Needed: 1,000 housings a year for the rocking rear axle of an indoor rover. Each holds two F6900 flanged ball bearings (10 × 22 × 6 mm, with a flange of 25 × 1.5 mm at one face).

Datum is the rear bearing's rear face, with forwards positive. The front bearing's front face is at 25 mm, and both flanges face outwards. A nut on the shaft clamps the inner rings over a spacer. That clamping must not load the balls, whatever the lengths' tolerances.

The housing passes through a 27.2 mm hole in a 3.04 mm plate, whose rear face is at 1 mm, and is fixed to the plate's front. The plate has four 3.4 mm holes on a 35 mm circle, reached from the rear. In a crash the axle puts 16.3 N·m about the vertical axis on the housing, and 150 N forwards.

Two bearing seats have to share one axis, so the part is turned from 6061-T6 bar and both seats are bored in one chucking. The front seat is the larger one, which lets the tool reach both from that end.

The rear bearing is pressed into a 21.99 mm bore, with its flange against the housing's end. The front one slides in 22.02 mm. The housing is 21.7 mm long, which leaves 0.3 mm between its front end and that bearing's flange. The nut can then clamp the inner rings without squeezing the balls.

The body is 27 mm across, with a wall of 2.5 mm. A 42 × 4 mm flange lies on the plate's front and is tapped M3, because the screws come from the rear. In the crash two of them carry about 290 N each, or 58 MPa.

The model, in CadQuery:

```python
"""Pivot housing. A flanged bush for two F6900 bearings: the rear one is pressed in, the front one floats.
z points forwards from the housing's rear end, which lies 1.5 mm ahead of the brief's datum, the rear bearing's rear face."""

import cadquery as cq

PLATE = 3.04
M3 = 3
PIVOT_SHOULDER = 7
PIVOT_NUT = 32
PIVOT_BEARING, BEARING_FLANGE = (10, 22, 6), (25, 1.5)  # F6900ZZ, 1270 N static
FLOATING_BORE, PIVOT_FLOAT = 22.02, 0.3  # the front bearing slides in its seat, and its flange stands clear of the housing
HOUSING_D = 27
HOUSING_FLANGE_D = 42
HOUSING_FLANGE = 4
HOUSING_CIRCLE = 17.5
HOUSING_BORE = 21.99
HANGER_AT = 8
HOUSING_LENGTH, HOUSING_SPIGOT = PIVOT_NUT - PIVOT_SHOULDER - 2 * BEARING_FLANGE[1] - PIVOT_FLOAT, HANGER_AT + PLATE - PIVOT_SHOULDER - BEARING_FLANGE[1]


length, seat, bore, body = HOUSING_LENGTH, HOUSING_SPIGOT, HOUSING_BORE / 2, HOUSING_D / 2
loose, step = FLOATING_BORE / 2, length - PIVOT_BEARING[2]

holes = (
    cq.Workplane("XY", origin=(0, 0, seat))
    .polarArray(HOUSING_CIRCLE, 45, 360, 4)
    .circle(M3 / 2)
    .extrude(HOUSING_FLANGE, both=True)
)

housing = (
    cq.Workplane("XZ")
    .polyline([(bore + 0.3, 0), (body - 0.3, 0), (body, 0.3), (body, seat), (HOUSING_FLANGE_D / 2, seat), (HOUSING_FLANGE_D / 2, seat + HOUSING_FLANGE), (body, seat + HOUSING_FLANGE),
               (body, length - 0.3), (body - 0.3, length), (loose + 0.3, length), (loose, length - 0.3), (loose, step), (bore, step - 1), (bore, 0.3)])
    .close()
    .revolve(360, (0, 0, 0), (0, 1, 0))
    .cut(holes)
)

result = housing
```
